- Protects and insulates the rim of a silicon wafer that blocks 4.5 kV peaks between its faces.
- Wafer: 67 mm across, 0.54 mm thick, brittle.
- It must centre the wafer in a ceramic bore of 72 mm.
- On one face lies a contact disc, 60 mm across and 2.4 mm thick. On the other stands a gate ring, 60 mm across and 5 mm tall. The part centres both; the gate ring must be within 0.1 mm of the wafer's axis.
- Both wafer faces stay bare inside 60 mm.
- The part must not take any of the 20 kN that clamps the disc.
- Dry nitrogen, warm in service.
- One per switch, 3,000 a year.

The wafer's rim needs insulation with no air pocket, so the ring is moulded directly on it. Silicone stays soft when warm and does not load the brittle edge.

It grips 3.4 mm of each face and reaches 2.4 mm beyond the rim. The outside is 71.8 mm, for 0.2 mm play in the ceramic. The bore is 60.2 mm, which lets the gate ring shift by 0.1 mm at most, and the same bore holds the contact disc.

The ring is 4.5 mm tall, about 2 mm on each side of the wafer: enough to locate both neighbours. They stand inside its bore, so the clamp force passes it by. Corners are rounded to 0.5 mm. The mould closes on a narrow cushioned land and is hollow over the active faces, so it never touches them.

The model, in OpenSCAD:

```openscad
// Edge ring. Covers the wafer's edge, centres it in the bore, and centres the gate ring and the anode disc on it.

$fn = 192;

WAFER_D = 67;
WAFER_T = 0.54;
CONTACT_D = 60;  // anode disc and gate ring
EDGE_RING_H = 4.5;
PLAY = 0.2;  // on the diameter, between pieces that centre each other
BORE_D = 72;
ROUNDING = 0.5;

module rounded_rectangle(width, height, r) {
    offset(r = r, $fn = 48)
        square([width - 2 * r, height - 2 * r], center = true);
}

// half section, from the axis out
module wafer_profile() {
    square([WAFER_D / 2, WAFER_T]);  // without its edge bevel and cathode fingers
}

inner = (CONTACT_D + PLAY) / 2;
outer = (BORE_D - PLAY) / 2;

rotate_extrude()
    difference() {
        translate([(inner + outer) / 2, WAFER_T / 2])
            rounded_rectangle(outer - inner, EDGE_RING_H, ROUNDING);
        wafer_profile();
    }
```
